A robot arm needs the link between its shoulder and elbow, 1,500 a year. z runs from the shoulder seat; angles start at its clocking hole.

- Shoulder: a 104 H7 sleeve, 13 mm deep, floor at z = 0. It has sixteen M4 countersunk holes at z = 4.9, evenly spaced from 11.25°, and a 3.2 mm clocking hole in the floor at 48.75 mm radius. Outside, the sleeve is 112.8 mm across under its band, and the housing behind it 115 mm. A 102x1 O-ring lies in the corner between the sleeve's floor and wall.
- Elbow: a spigot with its shoulder at z = 306, reaching back into the link. It is 87.96 mm across for 18 mm, then 87.3 mm for 5 mm with an O-ring. It has ten M4 threads at z = 297, evenly spaced from 18°, and a 3 mm pin at 180°, z = 302.5, standing out to 46.5 mm radius.
- Elastic bands cover both rows of screws, one up to z = 19 and one from z = 286 on.
- Peak bending is 204 N m. A motor lifts the link, so mass counts.
- Water must stay out.

The link must be light and stiff, and exact only at its ends. I turn it from thick 6061-T6 tube and anodise it.

The skin is 97 mm across and flares to 116 mm to meet the shoulder. There a 103.98 mm plug enters the sleeve. Its sixteen M4 holes are 9.0 mm deep with the drill point, so the bore is 84 mm and leaves a 10 mm wall. An 87 mm bore would leave 8.5 mm, and the drill would break through and open a leak. Toward the elbow the bore does widen to 87 mm, which saves mass.

The elbow mouth is 88 mm, with a 3.5 mm wall under the band's seat. Even the full 204 N m gives only about 12 MPa there, between the countersinks. These lie at z = 296.9, 0.1 mm off the threads, so the screws pull the tube onto the spigot's shoulder. A notch 3.2 mm wide passes the pin, and a reamed hole at the other end takes a clocking dowel.

CAD program (FreeCAD, mm):

```python
"""Upper arm tube."""

import math
import FreeCAD as App
import Part
from FreeCAD import Vector

UPPER_ARM = 427
UPPER_ARM_OFFSET = 135.5
SEAM_SLIP = 0.02  # a turned plug in its sleeve: so close that the screws draw the sleeve onto it
LEAD_IN = 0.5
PITCH = {2: 0.4, 2.5: 0.45, 3: 0.5, 4: 0.7, 6: 1, 8: 0.5, 16: 1.5}  # M8 and M16 are the fine threads of socket and gland
CLEARANCE = {2: 2.4, 2.5: 2.9, 3: 3.4, 4: 4.5, 8: 9}  # ISO 273
SUNK_HEAD = 2.24  # ISO 10642: head over thread
SUNK_BELOW = 0.25  # a countersunk head under the round face
DRAW = 0.1  # a countersink lies so much further from its sleeve's mouth than the thread, so that the screw's cone draws the seam shut
DRILL_POINT = 140
DOWEL_D = 3
DOWEL_IN = 5
DOWEL_PRESS = 0.02
DOWEL_PLAY = 0.2
SEAM_GAP = 0.5
SLIDE_RING_WALL = 1.6
SEAM_CHAMFER = 1.35  # an O-ring in the corner of each sleeve
FLOOR_WIDTH = 6.5  # the ledge on which an output flange seats


class LARGE:
    """A joint module. Its z is the joint's axis, with the cap up; the side branch leaves the origin along +x."""

    r = 58
    front = 63  # origin to the turning seam
    neck = 13  # depth of the sleeve that takes the output flange
    sleeve_r = 52
    seam_screw = (4, 10, 16)  # thread, length, count

    neck_r = r - SLIDE_RING_WALL
    dowel_r = sleeve_r - FLOOR_WIDTH / 2
    seam_screw_z = seam_screw[0] + 1
    z_sleeve = -front - SEAM_GAP
    z_flange = z_sleeve - neck


SPIGOT = 18  # the screw holes are blind
NOSE, NOSE_STEP = 5, 0.3  # the spigot's end seals behind the screws, and is thinner, so that its O-ring passes their holes
KEY_NOTCH = 6
BAND_SEAT = 1


class UPPER_TUBE:
    r = 48.5
    bore_r = 43.5
    seat_r = 44
    band = 20
    screw = (4, 8, 10)  # thread, length, count

    seal_r = seat_r - NOSE_STEP


SHOULDER_BAND = 19
FLARE_LAND, FLARE_R = 2, 16
PLUG_BORE_R, BORED_OUT = 42, 145  # the upper arm tube keeps its thick wall at the shoulder, for blind holes

SHOULDER_SEAT = UPPER_ARM_OFFSET + LARGE.z_flange
ELBOW_SEAT = 62
UPPER_TUBE_LENGTH = UPPER_ARM - SHOULDER_SEAT - ELBOW_SEAT

ORIGIN, X, Y, Z = Vector(0, 0, 0), Vector(1, 0, 0), Vector(0, 1, 0), Vector(0, 0, 1)


def outline(*corners):
    """Lines in the half section of a round piece, through corners (r, z)."""
    return Part.makePolygon([Vector(r, 0, z) for r, z in corners])


def turned(wire):
    return Part.Face(wire).revolve(ORIGIN, Z, 360)


def radial(count, r, z):
    """Places on a round face, looking outward, half a step from +x."""
    outward = App.Placement(Vector(r, 0, z), App.Rotation(Y, 90))
    return [App.Placement(ORIGIN, App.Rotation(Z, (k + 0.5) * 360 / count)) * outward for k in range(count)]


def blind_hole(d, depth, drill_d, drill_depth):
    """A tapped or reamed hole that goes down from the origin."""
    r = drill_d / 2
    point = r / math.tan(math.radians(DRILL_POINT / 2))
    return turned(outline((0, 0), (d / 2, 0), (d / 2, -depth), (r, -depth), (r, -drill_depth), (0, -drill_depth - point), (0, 0)))


def countersunk_hole(d, depth):
    """A through hole that goes down from the origin."""
    r, over = CLEARANCE[d] / 2, 0.2
    sink_d = SUNK_HEAD * d + 2 * (SUNK_BELOW + DRAW)
    return turned(outline((0, over), (sink_d / 2 + over, over), (r, r - sink_d / 2), (r, -depth), (0, -depth), (0, over)))


def screw_depth(screw, wall):
    """Of the thread for a countersunk screw that passes a wall."""
    d, length, _ = screw
    return length - wall + SUNK_BELOW + 1.5 * PITCH[d] + 0.1


def tube_screws(tube, end):
    """Countersunk holes round the tube's end at z = end, which is open upward."""
    d, _, count = tube.screw
    hole = countersunk_hole(d, tube.r - tube.seat_r)
    return [hole.transformed(p.toMatrix()) for p in radial(count, tube.r - BAND_SEAT, end - (SPIGOT / 2 + DRAW))]


def plug_screws(size, z):
    """Tapped holes round what goes into a sleeve, whose end lies at z."""
    d, _, count = size.seam_screw
    depth = screw_depth(size.seam_screw, size.neck_r - size.sleeve_r)
    hole = blind_hole(d, depth, d - PITCH[d], depth + 2 * PITCH[d])
    return [hole.transformed(p.toMatrix()) for p in radial(count, size.sleeve_r, z + size.seam_screw_z)]


def plug_dowel(size, z):
    d = DOWEL_D - DOWEL_PRESS
    hole = blind_hole(d, DOWEL_IN, d - 0.2, DOWEL_IN + 0.8)
    return hole.transformed(App.Placement(Vector(size.dowel_r, 0, z), App.Rotation(X, 180)).toMatrix())


t, s, end = UPPER_TUBE, LARGE, UPPER_TUBE_LENGTH
plug, land = s.sleeve_r - SEAM_SLIP / 2, SHOULDER_BAND + FLARE_LAND
flare = math.sqrt(FLARE_R**2 - (FLARE_R - s.r + t.r) ** 2)

# from the flare up the skin, round the mouth that takes the spigot, down the bore and round the plug
lines = outline(
    (t.r, land + flare), (t.r, end - t.band), (t.r - BAND_SEAT, end - t.band), (t.r - BAND_SEAT, end),
    (t.seat_r + LEAD_IN, end), (t.seat_r, end - LEAD_IN), (t.seat_r, end - SPIGOT - 0.2),
    (t.seal_r, end - SPIGOT - 1.2), (t.seal_r, end - SPIGOT - NOSE - 1), (t.bore_r, end - SPIGOT - NOSE - 2),
    (t.bore_r, end - BORED_OUT), (PLUG_BORE_R, end - BORED_OUT - 2), (PLUG_BORE_R, 0),
    (plug - SEAM_CHAMFER, 0), (plug, SEAM_CHAMFER), (plug, s.neck + SEAM_GAP), (s.neck_r, s.neck + SEAM_GAP),
    (s.neck_r, SHOULDER_BAND), (s.r, SHOULDER_BAND), (s.r, land),
)
half = math.asin(flare / FLARE_R) / 2
middle = Vector(t.r + FLARE_R * (1 - math.cos(half)), 0, land + flare - FLARE_R * math.sin(half))
arc = Part.Arc(Vector(s.r, 0, land), middle, Vector(t.r, 0, land + flare)).toShape()
tube = turned(Part.Wire(lines.Edges + [arc]))

width = DOWEL_D + DOWEL_PLAY
notch = Part.makeBox(t.band, width, 2 * KEY_NOTCH, Vector(-t.seat_r - t.band / 2, -width / 2, end - KEY_NOTCH))
tube = tube.cut([notch, *plug_screws(s, 0), plug_dowel(s, 0), *tube_screws(t, end)])

result = tube
Part.show(result)
```
